- Leads 16 W from the transistors on a drive board into the aluminium plate behind a motor.
- Datum: shaft axis, and the plate's face. The board's underside is 31 above that face.
- The transistors' heat comes through the board to a strip of its bare underside, from 32 to 48 mm off the axis, 40 long. A soft pad, 2.5 thick as sold, goes between and wants to be squeezed to 1.9.
- A round brake, 86 across and 22 high, stands in between. One of its screw heads, 38 off the axis and right under the strip, reaches 26.
- The plate is free out to 60 from the axis, 9 thick, and may be tapped.
- No moving load; the joint swings and shakes.
- Yearly need: 900.

Heat has to go round the brake, so the section is a step: a foot on the plate, a web beside the brake and a land under the transistors. It is the same along its length, so it is extruded in 6063, sawn to 40 mm and drilled.

The web starts 44 off the axis, 1 clear of the brake, and is 4 thick. Over about 26 mm of height it costs 0.026 / (200 × 0.00016) = 0.8 K/W, or 13 K at 16 W. The land's top is at 29.1, which leaves the pad its 1.9. Its underside is at 26.5, half a millimetre over the screw head, so the land is 2.6 thick.

The foot is 7 thick and reaches 56 off the axis; its corners stay just inside the 60 mm radius. Two M3 screws hold it, 30 apart, outside the web.

CAD program (CadQuery, mm):

```python
"""Wide heat bridge."""

import cadquery as cq


class Wide:
    """A row of named sizes."""

    brake_d = 86
    brake_l = 22
    brake_m = 4
    sink_l = 40
    sink_land = 32
    sink_web = 4
    sink_foot = (56, 7)


CLEAR = {2.5: 2.9, 3: 3.4, 4: 4.5, 5: 5.5, 6: 6.6, 8: 9, 12: 13.5, 16: 17.5}
HEAT_GAP = 1.9
LOW_POST = 9


def sink_places(b):
    return [(3.2 - b.sink_foot[0], side * (b.sink_l / 2 - 5)) for side in (-1, 1)]


def sink_section(b):
    """A foot on the rear plate, a web beside the brake, and a land under the transistors; in x and z."""
    web, (toe, foot), top, under_land = b.brake_d / 2 + 1, b.sink_foot, b.brake_l + LOW_POST - HEAT_GAP, b.brake_l + b.brake_m + 0.5
    return [(-web, 0), (-web, under_land), (-b.sink_land, under_land), (-b.sink_land, top), (-web - b.sink_web, top), (-web - b.sink_web, foot), (-toe, foot), (-toe, 0)]


def make_heat_bridge(b):
    """Leads the power stage's heat, 16 W at the motor's rated torque, into the rear plate: 1.7 K a watt with its pad."""
    foot = b.sink_foot[1]
    return (
        cq.Workplane("XZ")
        .polyline(sink_section(b))
        .close()
        .extrude(b.sink_l / 2, both=True)
        .copyWorkplane(cq.Workplane("XY", origin=(0, 0, foot)))
        .pushPoints(sink_places(b))
        .hole(CLEAR[3], foot)
    )


result = make_heat_bridge(Wide)
```
